A laboratory cabinet must not lose power because its mains plug has worked loose, so something has to keep the angled plug in its inlet. All sizes are from the inlet's centre on the flat rear panel. The plug is 28 mm wide, reaches from 14 mm above to 20 mm below, and stands 21.5 mm off the panel; its 10 mm cord leaves straight down. Two pilot holes for 4.2 mm tapping screws lie 36 mm towards the cabinet's middle, 11 mm above and 13 mm below. The panel's outer edge is 41 mm the other way. A loosening plug pushes outwards with up to 10 N. 3,000 are needed a year, for a dry room.

The guard is a bridge folded from 1 mm galvanised sheet, 44 mm high. It is small enough to deburr in a drum and needs no paint.

Its inner face lies 22 mm off the panel, so the plug can move only 0.5 mm before it is stopped. Top and bottom are open, which lets the cord run straight down. One side ends in a foot with two 4.5 mm holes. The other is a plain leg that reaches back to the panel and needs no screws, and its outer face stays 2 mm inside the panel's edge.

At 10 N the foot bends most across its screw holes: 10 × 36 = 360 N mm over a net 35 mm of 1 mm sheet, 5.8 mm³, gives 62 N/mm². That is well below yield. To pull the plug, the user takes out two screws.

The model, in build123d:

```python
"""Cord guard. Drawn from the cabinet's middle (x), the rear panel's outer face (y, outwards) and the floor (z, up): the inlet's centre is at (342, 0, 835)."""

from build123d import *

W = 770
T = 1
X = W / 2
CLEAR = 4.5
INLET = (342, 835)
GUARD_Z, GUARD_H, GUARD_SCREWS = 834, 22, [(306, 822), (306, 846)]
CUT = Mode.SUBTRACT


def front(y):
    return Plane.XZ.offset(-y)


def level(z):
    return Plane.XY.offset(z)


def rods(plane, d, depth, at=((0, 0),), taper=0, mode=Mode.ADD):
    """Circles, extruded from the plane."""
    with BuildSketch(plane) as sketch, Locations(*at):
        Circle(d / 2)
    extrude(sketch.sketch, depth, taper=taper, mode=mode)


def holes(plane, d, at=((0, 0),), reach=4):
    rods(plane.offset(-reach), d, 2 * reach, at, mode=CUT)


def bent(plane, line, width, t=T, r=None):
    """Sheet folded along its middle line, with an inside radius of one thickness unless r is given."""
    line = [Vector(p) for p in line]
    normals = [Vector(0, 0, 1).cross(b - a).normalized() for a, b in zip(line, line[1:])]
    corners = list(zip(line, normals[:1] + normals, normals + normals[-1:]))
    left, right = ([p + (a + b) * way * t / 2 / (1 + a.dot(b)) for p, a, b in corners] for way in (1, -1))
    with BuildSketch(plane) as section:
        Polygon(*left, *right[::-1], align=None)
        for (_, a, b), *pair in list(zip(corners, left, right))[1:-1]:
            for corner, radius in zip(pair if a.cross(b).Z > 0 else pair[::-1], (r or t, (r or t) + t)):
                fillet(section.vertices().sort_by_distance(corner)[0], radius)
    extrude(section.sketch, width, dir=plane.z_dir)


foot, riser, leg, y = GUARD_SCREWS[0][0] - 10, INLET[0] - 21, X - 4.5, GUARD_H + T / 2
with BuildPart() as guard:
    bent(level(GUARD_Z - 22), [(foot, T / 2), (riser, T / 2), (riser, y), (leg, y), (leg, 0)], 44)
    holes(front(0), CLEAR, GUARD_SCREWS)

result = guard.part
```
